- Job: hold the end of an index finger against a cloth strip on its back, so that the strip's drive can straighten the end joint of a clenched hand.
- Strip: 28 mm wide, 2 mm thick. With the joint bent by 80°, its inner face curves at 19 mm radius over the joint, then runs flat for 30 mm toward the tip. Datum: the end of that curve.
- Finger: 22 mm broad and 13 mm thick at the end; its tip lies 21 mm beyond the datum.
- Load: 0.3 N m about the end joint, or some 12 N if it bears 25 mm from the joint. The drive also draws the part back onto the fingertip, with some 12.5 N along the finger.
- The part is sewn along both edges of the strip.
- A felt pad lies on the strip's inner face, between it and the finger: 17 mm across and 1 mm thick, its middle 12.9 mm beyond the datum and 3 mm off the strip's midline.
- It is worn on skin for 20 minutes at a time, and must not press on the fingertip at one point.
- Needed: 20,000 a year.

A loop round the fingertip would put the 12 N on a narrow band and could slip off. A pocket spreads it over the whole pad of the finger. Its closed nose takes the 12.5 N along the finger, on the whole rounded tip and not at one point. I stretch 2 mm neoprene hot over a form and trim it, which gives a hollow shape with no seam under the fingertip.

It is 28 mm wide outside, to match the strip's edges, and 16 mm deep. That leaves 24 x 14 mm inside for a finger of 22 x 13. Over the felt pad the 14 mm shrink to 13, so there the finger fits without play, and the neoprene has to give for a thicker one. The nose ends 23.9 mm past the datum, or 21.9 inside, and stays on the flat of the strip. Its corners are rounded to about 10 mm, like a fingertip.

The pocket does not stop at the joint. It follows the 80° bend and ends 26 mm off the back of the fingertip, so it also holds the finger behind the joint and keeps it against the strip. The side toward the strip is open.

CAD program (FreeCAD, mm):

```python
"""Wide pocket. The drive on the strip's back is a chain of bellows. A section is the bellows over one joint: the pitch of its folds, and the turn of each in degrees."""

import math

import FreeCAD as App
import Part
from FreeCAD import Vector

END = (9, (2, 12, 16, 17, 15, 11, 6, 1))
STAND = 15  # from the chain's axis to the cloth
CLOTH = 2
WIDE = 28
POCKET_DEPTH, POCKET_R, POCKET_RISE = 16, 9.5, 26  # a pocket runs on round the digit's end joint, and rises this far off its tip
NOSE = 10
BEND_R = 20


def pos(x, y, z):
    return App.Placement(Vector(x, y, z), App.Rotation())


def rot(axis, angle):
    return App.Placement(Vector(), App.Rotation(axis, angle))


def way(place, direction):
    """A direction of that place, in the product's frame."""
    return [round(v, 4) for v in place.Rotation.multVec(direction)]


def roots(section):
    """The frames before, between and after the folds of a section."""
    pitch, turns = section
    frames = [App.Placement()]
    for turn in turns:
        frames.append(frames[-1] * pos(pitch / 2, 0, 0) * rot(Vector(0, 1, 0), turn) * pos(pitch / 2, 0, 0))
    return frames


def bend(section):
    """How far the digit is bent under a section."""
    return sum(section[1])


def seat(frame, depth=0):
    """The face of the cloth under the end of a section, or a place so far under it."""
    return frame * pos(0, 0, -STAND - depth)


def seats(section, depth=0):
    return seat(App.Placement(), depth), seat(roots(section)[-1], depth)


def crossing(first, last):
    """Where the X axes of two frames meet."""
    span = first.inverse() * last
    run_x, _, run_z = way(span, Vector(1, 0, 0))
    return first * pos(span.Base.x - span.Base.z * run_x / run_z, 0, 0)


def pocket_frame(section):
    """On the inside of a digit's last length of strip, where its bend ends; X points to the tip and Z into the digit."""
    first, last = seats(section, CLOTH / 2)
    return crossing(last, first) * pos(BEND_R * math.tan(math.radians(bend(section) / 2)), 0, -CLOTH / 2) * rot(Vector(1, 0, 0), 180)


def finger(section, wall=0, past=0):
    """The end of a digit in its pocket, or wall further in: the tip lies on XY, and from the origin back it bends up with the strip."""
    r = WIDE / 2 - wall
    nose = (pocket_frame(section).inverse() * seats(section)[1]).Base.x + NOSE - wall
    depth = POCKET_DEPTH - wall

    tip = Part.makeBox(nose, 2 * r, depth, Vector(0, -r, 0))
    corners = [e for e in tip.Edges if abs(e.CenterOfMass.x - nose) < 0.01 and abs(e.CenterOfMass.z - depth / 2) < 0.01 and abs(e.CenterOfMass.y) > r / 2]
    tip = tip.makeFillet(POCKET_R + 0.5 - wall, corners)
    rim = [e for e in tip.Edges if abs(e.CenterOfMass.z - depth) < 0.01 and e.CenterOfMass.x > 0.01]
    tip = tip.makeFillet(POCKET_R - wall, rim)

    back = min(tip.Faces, key=lambda f: f.CenterOfMass.x)
    centre, axis = Vector(0, 0, BEND_R - CLOTH / 2), Vector(0, 1, 0)
    joint = back.revolve(centre, axis, bend(section))
    direction = App.Rotation(axis, bend(section)).multVec(Vector(-1, 0, 0))
    rise = back.rotated(centre, axis, bend(section)).extrude(direction * (2 * POCKET_RISE))

    above = Part.makeBox(200, 200, 200, Vector(-100, -100, POCKET_RISE + past))
    return tip.multiFuse([joint, rise]).removeSplitter().cut(above)


part = finger(END).cut(finger(END, CLOTH, 1)).removeSplitter()

# the inner edges of the pocket's mouth, along its sides
mouth = [e for e in part.Edges if abs(e.CenterOfMass.z) < 0.01 and abs(abs(e.CenterOfMass.y) - (WIDE / 2 - CLOTH)) < 0.01]
result = part.makeFillet(CLOTH / 2, mouth)
Part.show(result)
```
